The shaft carries the moving head of a pan-tilt unit and brings it the gearbox's torque, 7 N m running and 12.5 N m stalled. From the gearbox's mounting face, plus outward, it runs in an 8 mm bush from -3.14 to 3.99 mm, whose inner mouth is chamfered 0.6 mm, and a 6 mm bush from -27 to -23.1 mm; a wheel with a 9 mm bore sits from -9.64 to -3.64 mm, and an idling gear fills the space from there to the inner bush, its own 6 mm bushes stopping short at -10.34 mm. Outside, a 14 mm long hub starts at 4.04 mm, with an 8 mm bore, 6 mm over two flats, a 1 mm lead-in and a radial M4 screw at 10.34 mm. A 150 N side push acts at 101.5 mm, and the need is 3,000 a year.

Bending governs. The push puts 15.2 N m on the outer bush, and the inner one answers with 595 N. At the tail's root, 14.8 mm from that bush, the stress is 595 x 14.8 / 20.9 mm³ = 420 MPa. Tempered 42CrMo4 yields near 800, and a 0.6 mm fillet softens the step.

The shaft is turned from both ends: a 7.97 mm nose, an 11 mm collar, a knurled 9.02 mm wheel seat and a 5.97 mm tail. The collar stops the wheel and bears on the outer bush, so the head can't pull the shaft out. Seat and journals are hardened in the skin, and the journals are ground in one holding.

Two milled flats, 5.94 mm apart, carry the torque. Over 10 mm of length and 5.3 mm of width, a stall presses them with 6 x 12,500 / (10 x 5.3²) = 270 MPa. A drilled spot, 1.5 mm deep in one flat, takes the hub's screw.

CAD program (CadQuery, mm):

```python
"""Output shaft. z = 0 is the mounting face; the flats face along x, and the one at +x has the spot for the hub screw.
The 150 N side push bends it by 420 MPa at the tail's root and about 400 at the flats; a stall twists it by 200."""

import math
import cadquery as cq

SHEET = 3.04
HUB_GAP = 1
HUB_SCREW_Z = 6.3
BOX_H = 25
LID_T = 3.04  # one diameter of thread for the M3 screws
SEAT_BOSS_H = 2
PLAY, RUN, PRESS, EDGE = 0.1, 0.03, 0.02, 0.3  # end play; running clearance and interference on diameter; lead-in chamfers
SHAFT_D, SHAFT_OUT, SHAFT_FLATS, SHAFT_FLAT_R = 8, 16, 6, 0.76  # a double-D whose two flats carry the torque into the hub
SHAFT_SPOT_D, SHAFT_SPOT_DEEP, DRILL_POINT = 4.2, 1.5, 118  # the hub screw seats in it, so the hub can't slide off
SHAFT_SEAT, SHAFT_COLLAR, SHAFT_COLLAR_T, SHAFT_TAIL, SHAFT_FILLET = 9, 11, 0.4, 6, 0.6  # the output wheel's seat is knurled
WHEEL_W = {4: 6}
HUB_Z = SHEET + HUB_GAP  # the hub's boss end, from the mounting face
SEAT_Z = -BOX_H - SEAT_BOSS_H
BUSH_IN = LID_T + PLAY
COLLAR_Z = -BUSH_IN - PLAY - SHAFT_COLLAR_T  # its underside, on the output wheel
WHEEL_Z = {4: COLLAR_Z - WHEEL_W[4]}
SHAFT_END = SEAT_Z + 2 * PLAY
FLAT_X, FLAT_Z = SHAFT_FLATS / 2 - RUN, HUB_Z + EDGE  # the flats run out inside the hub's lead-in
SPOT_SLOPE = math.tan(math.radians(DRILL_POINT / 2))


def turned(profile):
    """The half section through these (diameter, z) points."""
    return cq.Workplane("XZ").polyline([(d / 2, z) for d, z in profile]).close()


def drill_point():
    """What the spotting drill takes out; z = 0 is its tip."""
    return turned([(0, 0), (SHAFT_SPOT_D, SHAFT_SPOT_D / 2 / SPOT_SLOPE), (SHAFT_SPOT_D, SHAFT_SPOT_D),
                   (0, SHAFT_SPOT_D)]).revolve(360, (0, 0, 0), (0, 1, 0))


tail, seat, nose = SHAFT_TAIL - RUN, SHAFT_SEAT + PRESS, SHAFT_D - RUN
collar_top, c = COLLAR_Z + SHAFT_COLLAR_T, 2 * EDGE
shaft = turned([(0, SHAFT_END), (tail - 2 * c, SHAFT_END), (tail, SHAFT_END + c), (tail, WHEEL_Z[4]),
                (seat - 2 * EDGE, WHEEL_Z[4]), (seat, WHEEL_Z[4] + EDGE), (seat, COLLAR_Z), (SHAFT_COLLAR, COLLAR_Z), (SHAFT_COLLAR, collar_top),
                (nose, collar_top), (nose, SHAFT_OUT - c), (nose - 2 * c, SHAFT_OUT), (0, SHAFT_OUT)]).revolve(360, (0, 0, 0), (0, 1, 0))
for d, z in ((tail, WHEEL_Z[4]), (nose, collar_top)):
    r = d / 2 + PLAY
    shaft = shaft.edges(cq.selectors.BoxSelector((-r, -r, z - PLAY), (r, r, z + PLAY), boundingbox=True)).fillet(SHAFT_FILLET)

flats = (
    cq.Workplane("XZ")
    .pushPoints([(s * (FLAT_X + SHAFT_D / 2), FLAT_Z + SHAFT_OUT / 2) for s in (-1, 1)])
    .box(SHAFT_D, SHAFT_OUT, 2 * SHAFT_D)
    .edges("|Y")
    .fillet(SHAFT_FLAT_R)
)
spot = drill_point().rotate((0, 0, 0), (0, 1, 0), 90).translate((FLAT_X - SHAFT_SPOT_DEEP, 0, HUB_Z + HUB_SCREW_Z))

result = shaft.cut(flats).cut(spot)
```
